- Hollow link between a robot's roll reducer and its wrist; it turns as a whole about its length.
- Datum: the reducer's output face, x forward, y left, z up; angles run from y toward z.
- Reducer: 242 mm rim to centre on, 20 M8 threads on a 224 mm circle, an 8.3 mm dowel hole at 9° on it. Its fixed case ends at x −4; a fixed finger passes at radius 147 on the y side, and its 6 mm gauge hole at x 6 meets one in the link at zero.
- Wrist: joint face at x 648.5, flange 125 mm, bore 62 mm, 12 M6 threads on a 106 mm circle, the first at 15°, and a 6 mm dowel at 90° on a 96 mm circle, standing out 7 mm. Its screws, with 12 mm washers, go in from behind. A bearing's shim lies 5 mm inside the bore, for the link to hold.
- A 45 mm tube turns inside at 1900 rpm.
- Load: 600 N at 460 mm beyond the wrist joint and 250 N at 110 mm; 650 N m peak twist.
- Every kilogram loads two axes behind it.
- The inside stays dry; a leaking seal should be detectable.
- Coolant outside. 300 a year.

Weight counts here and stress is low, so the link is sand-cast in aluminium A356 on one long core, with both ends and the flutes machined.

It is a tapered tube with 8 mm walls, or 15.5 mm between the flutes of the neck, from 176 mm across at the root to 105 mm at the neck, wide where the bending moment is greatest. The root flange, 280 mm across, centres on the reducer's rim and stays inside the finger.

The wrist's screws need a straight way for a key. Twelve flutes of 6.5 mm radius run along the last 180 mm, one behind each screw, and end at a 17 mm collar. Cast, they would lock a split pattern in the sand, and they leave the screws' washers only 0.5 mm a side, so they are milled. At the flute floors the neck is 46.5 mm in radius outside and 37 mm inside. About 440 N m gives 9 MPa there. The 650 N m twist adds 7 MPa of shear, which together is equivalent to 15 MPa, still low for this alloy.

A 5 mm spigot enters the wrist's bore. The 56 mm hole in it clears the turning tube by 5.5 mm a side. A threaded plug in the wall shows leaked oil, but not just by being opened: with the link level, oil can stand 12 mm deep in the wider root before it reaches the plug. So the plug is turned underneath and taken out, and the wrist's end is then lowered by 20°, which lets the oil run over the hole.

The model, in CadQuery:

```python
"""Forearm. The origin lies on its axis, 192 mm behind the reducer's output face, so x here is the brief's x plus 192."""

import math
import cadquery as cq

FOREARM_LENGTH = 975.5
STOCK = 3  # on cast faces that are machined
LEAD_IN = 0.8
MILLED_PLAY = 0.16
MASTER_D = 6  # each axis is mastered by a gauge pin through a pair of reamed holes
TIGHT = 0.012  # the interference of bearing rings, dowels and keys
CLEAR = {6: 6.6, 8: 9}


def polar(r, angle):
    return r * math.cos(math.radians(angle)), r * math.sin(math.radians(angle))


def ring_of(r, count, start=0):
    return [polar(r, start + 360 * k / count) for k in range(count)]


def ahead(x):
    """Square to x, looking forward; its sketch axes are y and z."""
    return cq.Workplane("YZ", origin=(x, 0, 0))


# Cycloidal reducer with its own output bearings
FLANGE_T, CARRIER_D, CARRIER_FACE = 30, 242, 34
OUT_SPOTS, PIN_D, PIN_SPOT = ring_of(112, 20), 8, polar(112, 9)

DRUM_FRONT = 158
MASTER_4_X = 198
ROOT_X, ROOT_FRONT, ROOT_R = DRUM_FRONT + FLANGE_T + 1.5, 213, 140
NECK_LENGTH, COLLAR_R, COLLAR_T = 135, 62.5, 17  # the wrist's centre to the forearm's tip
TIP_X = FOREARM_LENGTH - NECK_LENGTH
CONE = [(88, ROOT_FRONT + 13), (80, 275), (66, 420), (56, 540), (52.5, 625)]  # radius, x
FOREARM_WALL = 8
FLUTE_X, FLUTE_R, FLUTE_SPOTS = 640, 6.5, ring_of(53, 12, 15)
NECK_BORE, SPIGOT_H, TIP_BORE = 62, 5, 56
TIP_PIN = polar(48, 90)
CARRIER_4_X = DRUM_FRONT + CARRIER_FACE


def forearm_skin():
    r, collar = CONE[-1][0], TIP_X - COLLAR_T
    spigot = (NECK_BORE - MILLED_PLAY) / 2
    # the hollow at the cone's root is an arc about (x, r), tangent to the cone
    hollow_x, hollow_r = CONE[0][1] + 2, CONE[0][0] + 10
    mid = math.hypot(10, 2) / math.sqrt(2)
    return (
        cq.Workplane("XY")
        .moveTo(ROOT_FRONT + 5, CONE[0][0] + 8)
        .threePointArc((hollow_x - mid, hollow_r - mid), (CONE[0][1], CONE[0][0]))
        .spline([(x, radius) for radius, x in CONE[1:]], tangents=[(1, -0.2), (1, 0)], includeCurrent=True)
        .lineTo(collar - 4, r)
        .lineTo(collar - 4, 46)
        .lineTo(collar, 46)  # under the washers of the wrist's screws
        .lineTo(collar, COLLAR_R)
        .lineTo(TIP_X, COLLAR_R)
        .lineTo(TIP_X, spigot)
        .lineTo(TIP_X + SPIGOT_H - LEAD_IN, spigot)
        .lineTo(TIP_X + SPIGOT_H, spigot - LEAD_IN)
        .lineTo(TIP_X + SPIGOT_H, 0)
        .lineTo(ROOT_X, 0)
        .lineTo(ROOT_X, ROOT_R)
        .lineTo(ROOT_FRONT + 1.5, ROOT_R)
        .close()
        .revolve(360, (0, 0, 0), (1, 0, 0))
        .edges("%CIRCLE")
        .filter(lambda e: abs(e.radius() - ROOT_R) < 0.01 and e.Center().x > ROOT_FRONT)
        .fillet(3)
    )


def forearm_room():
    inside = [(x, r - FOREARM_WALL) for r, x in CONE[:-1]]
    neck, mouth = CONE[-1][0] - FLUTE_R - FOREARM_WALL - 1, TIP_BORE / 2 - 2
    pilot = CARRIER_D / 2
    return (
        cq.Workplane("XY")
        .moveTo(*inside[0])
        .spline([*inside[1:], (FLUTE_X, neck)], tangents=[(1, -0.2), (1, 0)], includeCurrent=True)
        .lineTo(TIP_X - 28, neck)
        .lineTo(TIP_X - 12, mouth + 2.5)
        .lineTo(TIP_X - 8, mouth)
        .lineTo(TIP_X + 50, mouth)
        .lineTo(TIP_X + 50, 0)
        .lineTo(ROOT_X, 0)
        .lineTo(ROOT_X, pilot + LEAD_IN)
        .lineTo(ROOT_X + LEAD_IN, pilot)
        .lineTo(CARRIER_4_X, pilot)
        .lineTo(CARRIER_4_X, inside[0][1] + 4)
        .lineTo(ROOT_X + 12, inside[0][1] + 4)
        .close()
        .revolve(360, (0, 0, 0), (1, 0, 0))
    )


def forearm_flutes():
    """Twelve flutes, which let a key reach the wrist's screws."""
    end = TIP_X - COLLAR_T - 1.5
    flute = (
        cq.Workplane("XZ")
        .polyline([(0, FLUTE_X), (1, FLUTE_X), (FLUTE_R, FLUTE_X + 40), (FLUTE_R, end), (0, end)])
        .close()
        .revolve(360, (0, 0, 0), (0, 1, 0))
        .val()
    )
    return cq.Workplane("YZ").pushPoints(FLUTE_SPOTS).eachpoint(lambda loc: flute.moved(loc), True)


screw_face = ahead(ROOT_FRONT).circle(ROOT_R + 5).circle(99).extrude(8)
tip_bore = ahead(TIP_X - 12).circle(TIP_BORE / 2).extrude(12 + SPIGOT_H + 1)
root_screws = ahead(ROOT_X).pushPoints(OUT_SPOTS).circle(CLEAR[8] / 2).extrude(ROOT_FRONT - ROOT_X + STOCK)
tip_screws = ahead(TIP_X + STOCK).pushPoints(FLUTE_SPOTS).circle(CLEAR[6] / 2).extrude(-(COLLAR_T + 2 * STOCK))

# the master hole, with its drill's point
master = (
    cq.Workplane("XY")
    .polyline([
        (MASTER_4_X, ROOT_R - 8 - 0.3 * MASTER_D),
        (MASTER_4_X + MASTER_D / 2, ROOT_R - 8),
        (MASTER_4_X + MASTER_D / 2, ROOT_R + STOCK),
        (MASTER_4_X, ROOT_R + STOCK),
    ])
    .close()
    .revolve(360, (MASTER_4_X, 0, 0), (MASTER_4_X, 1, 0))
)

# oil behind it shows a worn seal
tell_tale = (
    cq.Workplane(cq.Plane((CONE[1][1], 0, -CONE[1][0]), (0, 1, 0), (0.13, 0, -1)))
    .workplane(offset=STOCK)
    .circle(12 / 2)
    .extrude(-(FOREARM_WALL + 1 + 2 * STOCK))
)

root_pin = ahead(CARRIER_4_X - STOCK).center(*PIN_SPOT).circle((PIN_D - TIGHT) / 2).extrude(12 + STOCK)
tip_pin = ahead(TIP_X + STOCK).center(*TIP_PIN).circle(6.1 / 2).extrude(-(9 + STOCK))

forearm = (
    forearm_skin()
    .cut(forearm_room())
    .cut(forearm_flutes())
    .cut(screw_face)
    .cut(tip_bore)
    .cut(root_screws)
    .cut(tip_screws)
    .cut(master)
    .cut(tell_tale)
    .cut(root_pin)
    .cut(tip_pin)
)

result = forearm
```
